- Last gear and output shaft of a micro servo; it also turns the position sensor.
- Datum: the wheel's underside on its axis, z up.
- Driven by a 9-tooth steel pinion, tempered to 30 HRC, module 0.3, 20°, shift +0.5, 6.0 mm away, reaching z 2.2.
- Ball bearing 5 x 8 x 2 mm, underside z 3.65. Total end float 0.2 mm.
- Sensor shaft from below: 1.3 mm round to z 2.0, then 1.2 mm with sprung flats 0.8 apart, tip z 3.8. It supports the gear sideways and endwise.
- Cover hole 5.3 mm, top z 6.45. Horn above it: 20 teeth on 4.8 mm, M2 screw.
- Cover's stop faces: z 2.3 to 3.65, radius 4.05 to 5.05. Stop at 97° each way.
- Jam 0.25 N m; 25 N sideways at the horn. Exposed to damp air.
- 100,000 a year.

Teeth, stop, spline and keyed socket must stay in line, so they are one piece. A stop lug at 4.95 mm radius reaches past the 4.83 mm tooth tips, so no hob could run through. At this volume metal injection moulding forms it all, in 420 stainless, which hardens for the teeth and resists damp at the exposed spline.

The wheel has 31 teeth on a 2.0 mm face, for 0.25 N m / 4.65 mm = 54 N. Above it a 5.8 mm shoulder ends 0.2 mm under the bearing, which sets the float. The journal is ground to 4.99 mm, a slip fit.

Below, a reamed 1.31 mm socket takes the side load over 1.85 mm of the shaft's round. A funnel then leads the shaft's flats into a slot, and the floor at 3.8 mm rests on its tip. The M2 hole from above stops 1.05 mm short of that floor. The spline's end is rounded to lead the horn on.

The model, in build123d:

```python
"""Output gear. Moulded in metal, with its teeth, stop lug, serration and keyed socket."""

import math
from collections import namedtuple
from build123d import *

DRAFT = 0.5
MODULE = 0.3
PRESSURE_ANGLE, ROOT_R = 20, 0.1
BACKLASH = 0.03  # a mesh; it comes off the wheel's teeth
Gear = namedtuple("Gear", "teeth shift tip_d backlash")
OUTPUT_WHEEL = Gear(31, -0.5, 9.65, BACKLASH)
THIN_FACE, THIRD_FACE, OUTPUT_FACE = 0.7, 1.2, 2.0
END_PLAY, OUTPUT_PLAY, GEAR_2_PLAY = 0.15, 0.2, 0.1  # end float of gears 1 and 3, of the output, and of gear 2 under the output
TIP_GAP, FACE_GAP = 0.15, 0.1  # what stays clear round a wheel's rim, and over the output's faces, when the float is taken up
THRUST_STEP = 0.1
CLOSE_PLAY = 0.01
LEAD_IN = 0.3
BORE_LEAD_IN = 0.15
DECK_Z = -0.7  # heights from here to SPLINE_TOP_Z count from a seam of the case; the wheel's underside, the model's origin, lies at OUTPUT_Z = 3.15
GEAR_1_Z = DECK_Z + THRUST_STEP
GEAR_2_Z = GEAR_1_Z + THRUST_STEP + THIN_FACE + END_PLAY + TIP_GAP
GEAR_3_Z = GEAR_2_Z + THIN_FACE + GEAR_2_PLAY + OUTPUT_PLAY + TIP_GAP - THRUST_STEP
OUTPUT_Z = GEAR_3_Z + THRUST_STEP + THIRD_FACE + END_PLAY + TIP_GAP
BEARING_Z = 6.8
SPLINE_TOP_Z = 13.0
JOURNAL_D, JOURNAL_L, SHOULDER_D = 4.99, 2.2, 5.8
OUTPUT_L = SPLINE_TOP_Z - OUTPUT_Z
SHOULDER_L = BEARING_Z - OUTPUT_PLAY - OUTPUT_Z
SPLINE_TEETH, SPLINE_D, SPLINE_ROOT_D, SPLINE_END_R = 20, 4.8, 4.35, 0.6  # horn spline, 20 teeth on 4.8
GROOVE_W, GROOVE_FLOOR = 0.5, 0.2
HORN_SCREW_D, HORN_SCREW_PITCH, HORN_SINK_D = 2.0, 0.4, 2.4  # M2 horn screw
HORN_THREAD_L, HORN_DRILL_L = 4.0, 5.0
LUG_R, LUG_ANGLE = 4.95, 20
FIT = 0.02
POT_D = 9.0
POT_SHAFT_D = 1.3
POT_KEY_D = 1.2
POT_KEY_FLATS = 0.8
SOCKET_D, SOCKET_L, SOCKET_ROUND_L = POT_SHAFT_D + CLOSE_PLAY, 3.8, 2.4  # the shaft's socket in the output gear


def lean(height, draft=DRAFT):
    """How far a drafted face leans over that height."""
    return height * math.tan(math.radians(draft))


def level(z):
    return Plane.XY.offset(z)


def sector(radius, angle):
    """A sector about +x, with its tip at the origin."""
    with BuildSketch() as outline:
        with BuildLine():
            rim = CenterArc((0, 0), radius, -angle / 2, angle)
            Polyline(rim @ 1, (0, 0), rim @ 0)
        make_face()
    return outline.sketch


def flank(gear, r, side, tooth=0):
    """The point at radius r on one side (-1, 1) of an involute tooth; tooth 0 lies on +x."""
    alpha = math.radians(PRESSURE_ANGLE)
    phi = math.acos(min(1, MODULE * gear.teeth / 2 * math.cos(alpha) / r))
    half_tooth = (math.pi / 2 + 2 * gear.shift * math.tan(alpha) - gear.backlash / MODULE) / gear.teeth
    angle = side * (half_tooth + math.tan(alpha) - alpha - math.tan(phi) + phi) + tooth * math.tau / gear.teeth
    return r * math.cos(angle), r * math.sin(angle)


def toothed(gear):
    """A gear's outline."""
    pitch_r, tip_r = MODULE * gear.teeth / 2, gear.tip_d / 2
    base_r, root_r = pitch_r * math.cos(math.radians(PRESSURE_ANGLE)), pitch_r - MODULE * (1.25 - gear.shift)
    radii = [base_r + (tip_r - base_r) * (k / 4) ** 1.5 for k in range(5)]
    with BuildLine() as tooth:
        for side in (-1, 1):
            Spline(*[flank(gear, r, side) for r in radii])
        ThreePointArc(flank(gear, tip_r, -1), (tip_r, 0), flank(gear, tip_r, 1))
        gap = Polyline(flank(gear, base_r, 1), flank(gear, root_r, 1), flank(gear, root_r, -1, 1), flank(gear, base_r, -1, 1), mode=Mode.PRIVATE)
        add(Wire(gap.edges()).fillet_2d(ROOT_R, gap.vertices().sort_by_distance((0, 0, 0))[:2]))
    with BuildSketch() as outline:
        make_face([edge.rotate(Axis.Z, k * 360 / gear.teeth) for k in range(gear.teeth) for edge in tooth.edges()])
    return outline.sketch


journal_top, spline_r, socket_r = SHOULDER_L + JOURNAL_L, SPLINE_D / 2, SOCKET_D / 2
spline_z = journal_top + LEAD_IN
taper = lean(OUTPUT_L - spline_z)
teeth = toothed(OUTPUT_WHEEL)
with BuildPart() as groove:
    for z, inset in ((spline_z, 0), (OUTPUT_L, taper)):
        with BuildSketch(level(z)), Locations((SPLINE_ROOT_D / 2 - inset, 0)):
            Trapezoid(2 * GROOVE_W - GROOVE_FLOOR, SPLINE_D - SPLINE_ROOT_D, math.degrees(math.atan2(SPLINE_D - SPLINE_ROOT_D, GROOVE_W - GROOVE_FLOOR)),
                      rotation=90, align=(Align.CENTER, Align.MAX))
    loft()
with BuildPart() as gear:
    # bearing shoulder, journal with its lead-in, and the spline with its rounded end
    with BuildSketch(Plane.XZ) as shaft:
        Polygon((0, 0), (SHOULDER_D / 2, 0), (SHOULDER_D / 2, SHOULDER_L), (JOURNAL_D / 2, SHOULDER_L), (JOURNAL_D / 2, journal_top),
                (spline_r, spline_z), (spline_r - taper, OUTPUT_L), (0, OUTPUT_L), align=None)
        fillet(shaft.vertices().group_by(Axis.Y)[-1].sort_by(Axis.X)[-1], SPLINE_END_R)
    revolve(axis=Axis.Z)
    with PolarLocations(0, SPLINE_TEETH):
        add(groove.part, mode=Mode.SUBTRACT)
    # output wheel, and the stop lug on it, opposite the mesh at neutral
    extrude(teeth, amount=OUTPUT_FACE, dir=(0, 0, 1))
    with BuildSketch(level(OUTPUT_FACE)):
        add(sector(LUG_R, LUG_ANGLE), rotation=180)
    extrude(amount=SHOULDER_L - FACE_GAP - OUTPUT_FACE)
    # horn screw's thread
    with Locations((0, 0, OUTPUT_L)):
        CounterSinkHole(HORN_SCREW_D / 2, HORN_SINK_D / 2, HORN_THREAD_L, 90)
        Hole((HORN_SCREW_D - HORN_SCREW_PITCH) / 2, HORN_DRILL_L)
    # socket for the potentiometer's shaft: the long round takes the side load, a funnel leads to the flats, and the floor takes the thrust
    with BuildSketch(Plane.XZ):
        Polygon((0, 0), (socket_r + BORE_LEAD_IN, 0), (socket_r, BORE_LEAD_IN), (socket_r, SOCKET_ROUND_L), (0, SOCKET_ROUND_L + socket_r), align=None)
    revolve(axis=Axis.Z, mode=Mode.SUBTRACT)
    with BuildSketch():
        Circle(POT_KEY_D / 2 + FIT)
        Rectangle(POT_KEY_FLATS, POT_D, mode=Mode.INTERSECT)
    extrude(amount=SOCKET_L, mode=Mode.SUBTRACT)

result = gear.part
```
